- Job: spread blue light from an LED strip through a slot at a floor robot's front right corner, so that people see it coming.
- Slot, measured from its centre: a hook lying on its side, nominally 126 long and 21 high. The closed round end points to the nose; the upper arm is 6 high and 126 long, the lower 4 high and 104 long. It is cut 0.4 to 0.8 mm larger all round and widens outward.
- The slot's wall is 3 mm thick, curves on an outside radius of 138 and leans inward toward its top, by 2.6° at the slot's middle. The slot is cut through it level, at 45° to the robot's length; seen square to the slot, the curve's axis lies 18 mm from the slot's centre, toward the closed end.
- The LED strip, 21 high and 133 long round the curve (126 seen square to the face), sticks to the light's back.
- Fitted from behind. It must not stand proud, where trolleys would catch it.
- Splashes, mild alkaline cleaner, knocks.
- 1,500 a year.

The piece has to carry light and follow a curved wall, so it is moulded in clear blue acrylic, in a polished mould that opens square to its face.

The hook fills the slot and ends 0.1 mm below the outer surface, so nothing catches it. Its sides narrow outward while the slot widens. That gives both pieces draft and leaves a gap of 0.2 to 0.9 mm a side, so the hook enters from behind without forcing.

A hook alone would have little to hold it. Behind the wall it therefore grows into a curved flange, 136 x 31 mm seen square to the face and 1.5 thick, which is bonded to the inside. The flange also closes the slot against splashes, supports both thin arms, and gives the LED strip an unbroken back to stick to.

The model, in FreeCAD:

```python
"""Right corner light, drawn in its place on the robot: x = 0 is the robot's middle, -x its right, -y its nose and z = 0 the floor. The slot's centre is at (-222, -269, 119)."""

import math
import FreeCAD as App
import Part
from FreeCAD import Vector

WALL = 3
WAIST_Z = 158
HALF_WIDTH, NOSE_Y, BOW, CORNER_R = 250, -339, 17, 138  # the nose bows through BOW degrees to each side
SKIRT_LEAN, SPLAY = 2, 0.7
LIGHT_LENGTH, LIGHT_HEIGHT, LIGHT_BAR, LIGHT_FLANGE, LIGHT_ANGLE = 126, 21, 6, 1.5, 45
LIGHT = App.Placement(
    Vector(222, -269, 119),
    App.Rotation(Vector(0, 0, 1), LIGHT_ANGLE) * App.Rotation(Vector(1, 0, 0), 90),
)


def pad(z, width, height, r, depth):
    """A rounded rectangle on the light's plane, extruded outward from z."""
    box = Part.makeBox(width, height, depth, Vector(-width / 2, -height / 2, z))
    corners = [e for e in box.Edges if abs(e.BoundBox.ZLength - depth) < 0.01]
    return box.makeFillet(r, corners).transformed(LIGHT.toMatrix())


def body_plan(z, inset):
    """A level section of the skirt's left front: the round corner, closed to the robot's middle."""
    lean = (z - WAIST_Z) * math.tan(math.radians(SKIRT_LEAN))
    half, nose = HALF_WIDTH - lean, NOSE_Y + lean
    bow = math.radians(BOW)
    reach = (half - CORNER_R) / math.sin(bow)
    corner = Vector(half - CORNER_R, nose + CORNER_R + reach * (1 - math.cos(bow)), z)

    def point(angle):
        a = math.radians(angle)
        return corner + Vector(math.sin(a), -math.cos(a), 0) * (CORNER_R - inset)

    first, last = BOW, 90 - SPLAY
    front, middle, side = [point(angle) for angle in (first, (first + last) / 2, last)]
    inner_side, inner_front = Vector(0, side.y, z), Vector(0, front.y, z)
    return Part.Wire([
        Part.Arc(front, middle, side).toShape(),
        Part.makeLine(side, inner_side),
        Part.makeLine(inner_side, inner_front),
        Part.makeLine(inner_front, front),
    ])


def skin(inset):
    """The body's left front corner from floor to waist."""
    return Part.makeLoft([body_plan(z, inset) for z in (0, WAIST_Z)], True, True)


def light_hook(grow, z):
    """The corner light's face: a long upper arm, a round inner end and a shorter lower arm."""
    upper_end = LIGHT_LENGTH / 2 + grow
    lower_end = LIGHT_LENGTH / 2 - 22 + grow
    outer_r = LIGHT_HEIGHT / 2 + grow
    inner_r = LIGHT_HEIGHT / 2 + 1 - LIGHT_BAR - grow
    outer_x = -LIGHT_LENGTH / 2 - grow + outer_r
    inner_x = -LIGHT_LENGTH / 2 + LIGHT_BAR + grow + inner_r

    p1 = Vector(upper_end, outer_r, z)
    p2 = Vector(outer_x, outer_r, z)
    p3 = Vector(outer_x, -outer_r, z)
    p4 = Vector(lower_end, -outer_r, z)
    p5 = Vector(lower_end, -1 - inner_r, z)
    p6 = Vector(inner_x, -1 - inner_r, z)
    p7 = Vector(inner_x, -1 + inner_r, z)
    p8 = Vector(upper_end, -1 + inner_r, z)
    return Part.Wire([
        Part.makeLine(p1, p2),
        Part.Arc(p2, Vector(outer_x - outer_r, 0, z), p3).toShape(),
        Part.makeLine(p3, p4),
        Part.makeLine(p4, p5),
        Part.makeLine(p5, p6),
        Part.Arc(p6, Vector(inner_x - inner_r, -1, z), p7).toShape(),
        Part.makeLine(p7, p8),
        Part.makeLine(p8, p1),
    ])


def light_bar(inner, outer):
    """The hook drawn through the fascia's wall, with draft."""
    bar = Part.makeLoft([light_hook(inner, -36), light_hook(outer, 6)], True, True)
    return bar.transformed(LIGHT.toMatrix())


def make_left_corner_light():
    """A hook that stands in the fascia's slot, on a flange that is bonded behind the wall."""
    backing = pad(-40, LIGHT_LENGTH + 10, LIGHT_HEIGHT + 10, 6, 50).common(skin(WALL))
    light = light_bar(0.3, -0.2).common(skin(0.1))
    light = light.fuse(backing).removeSplitter()
    return light.cut(skin(WALL + LIGHT_FLANGE)).removeSplitter()


left = make_left_corner_light()

result = left.mirror(Vector(0, 0, 0), Vector(1, 0, 0))
Part.show(result)
```
